We need the piece that hangs an elbow actuator under a robot's upper-arm tube. The datum is the elbow axis Z at mid-plane, with Y up toward the tube.

- The actuator's side plates have outer faces at Z ±20.5, each with M3 threads at (±8.2, 42).
- The tube's clamp hub sits at Y = 76, with M3 threads at X, Z = ±7.8; three are used. The 12 mm tube reaches down to Y = 73.
- Between them stand two cylinders. Their ears reach Z ±20.4, their heads rise to Y = 69.4 within 11 mm of the middle, and a neck stands higher beyond X = -11.3, another beyond X = 14.7.
- The elbow's 2.29 N m and the same twist about Y pass through it, often reversed, without play.
- It is in full view and moves with the arm, so it must be light.
- Four a year.

The cylinders fill the middle, so the mount is a stirrup: a leg down each side and a bridge over the heads. The legs start at Z = 20.5, just outside the ears. The bridge runs from Y = 70 to 76 and is 21.6 mm wide, which passes the nearer neck by 0.5 mm. Four lobes widen it only under the hub's screws.

For four a year I print it in ABS, on its side, so that the layers run round the stirrup and bending does not pull them apart.

Plastic creeps, so the torque must not depend on clamping. I ream 4.03 mm holes for shoulder screws. The four in the legs take 2,290 / (2 × 16.4) = 70 N each, 5.7 MPa on 3.05 mm of plastic. Each seat is spot-faced 0.95 mm down, which leaves a true thickness for a disc spring and shim under the head. A 3 mm socket in the top makes room for the tube's end.

CAD program (CadQuery, mm):

```python
"""Elbow mount. Stirrup over the elbow actuator, in that actuator's frame."""

import cadquery as cq

FITTED_SLIP = 4.03
DISC_PRESSED, SHIM_T = 0.45, 0.5            # the disc spring presses with 210 N; a steel shim spreads that to 5.7 MPa
SPOT_D, SPOT_SINK = 8.5, DISC_PRESSED + SHIM_T  # each seat is spot-faced to thickness, from the face that lies on the metal
EDGE_R = 0.8                                # the printed links' soft edges
PLATE_T, PLATE_IN = 4.5, 16
PLATE_OUT = PLATE_IN + PLATE_T
CROSSBAR_Y = 42
BAR_HOLES = [(8.2, CROSSBAR_Y), (-8.2, CROSSBAR_Y)]                    # M3, in the side plates
TUBE_D = 12
HUB_HOLES = [(-7.8, -7.8), (7.8, -7.8), (7.8, 7.8), (-7.8, 7.8)]  # X and Z of the hub's M3 threads; one stays empty, not the same one on a left and a right arm
MOUNT_FOOT, MOUNT_UNDER, MOUNT_TOP, MOUNT_LEG, MOUNT_SOCKET = 35.5, 70, 76, 4, 3  # three heights above the elbow axis, the leg's thickness and the socket's depth
MOUNT_LOBE_R = 4.2
LEAD_IN = 0.3


def both_sides(half):
    """The points of a right half, followed by their mirror images."""
    return [*half, *[(-x, y) for x, y in half[::-1] if x]]


inner, out = PLATE_OUT + 0.02, PLATE_OUT + MOUNT_LEG
foot = cq.Workplane("XY", origin=(0, MOUNT_FOOT, 0))
gap = (
    foot.box(50, MOUNT_UNDER - MOUNT_FOOT, 2 * inner, centered=(True, False, True))
    .edges("|X and >Y").fillet(8)
)
stirrup = (
    foot.box(40, MOUNT_TOP - MOUNT_FOOT, 2 * out, centered=(True, False, True))
    .edges("|X and >Y").fillet(12)
    .cut(gap)
    .edges(cq.selectors.BoxSelector((-1, MOUNT_FOOT - 1, -inner - 1), (1, MOUNT_FOOT + 1, inner + 1)))
    .fillet(1)
)
contour = (
    cq.Workplane("XY")
    .polyline(both_sides([(15, MOUNT_FOOT), (10.8, MOUNT_UNDER - 1), (10.8, MOUNT_TOP + 1)]))
    .close()
    .extrude(30, both=True)
    .edges("|Z and <Y").fillet(5)
    .edges(cq.selectors.BoxSelector((-11, MOUNT_UNDER - 2, -1), (11, MOUNT_UNDER, 1)))
    .fillet(20)
)
mount = (
    stirrup.intersect(contour)
    .faces()
    .filter(lambda face: abs(face.Center().z) > out - 0.01
            or (face.Center().y > MOUNT_UNDER + 1 and abs(face.Center().x) < 1))
    .edges()
    .filter(lambda edge: abs(edge.Center().x) > 5 or edge.Center().y < MOUNT_FOOT + 1)
    .fillet(EDGE_R)
)

# XZ looks down, so these extrude from the top towards the elbow
top_plane = cq.Workplane("XZ", origin=(0, MOUNT_TOP, 0))
mount = mount.union(top_plane.pushPoints(HUB_HOLES).circle(MOUNT_LOBE_R).extrude(MOUNT_TOP - MOUNT_UNDER))
mount = mount.cut(top_plane.circle(TUBE_D / 2 + 0.15).extrude(MOUNT_SOCKET))

# The spot faces of the stirrup's shoulder screws, and the length of each hole
top, leg = MOUNT_TOP - MOUNT_UNDER - SPOT_SINK, MOUNT_LEG - SPOT_SINK
hub_seats = cq.Workplane("XZ", origin=(0, MOUNT_TOP - top, 0)).pushPoints(HUB_HOLES)
mount = mount.cut(hub_seats.circle(SPOT_D / 2).extrude(3))
mount = mount.cut(hub_seats.circle(FITTED_SLIP / 2).extrude(-top))
for s in (1, -1):
    bar_seats = cq.Workplane("XY", origin=(0, 0, s * (PLATE_OUT + leg))).pushPoints(BAR_HOLES)
    mount = mount.cut(bar_seats.circle(SPOT_D / 2).extrude(s * 3))
    mount = mount.cut(bar_seats.circle(FITTED_SLIP / 2).extrude(-s * leg))

# the socket's rim
mount = mount.edges(cq.selectors.NearestToPointSelector((0, MOUNT_TOP, 0))).chamfer(LEAD_IN)

result = mount
```
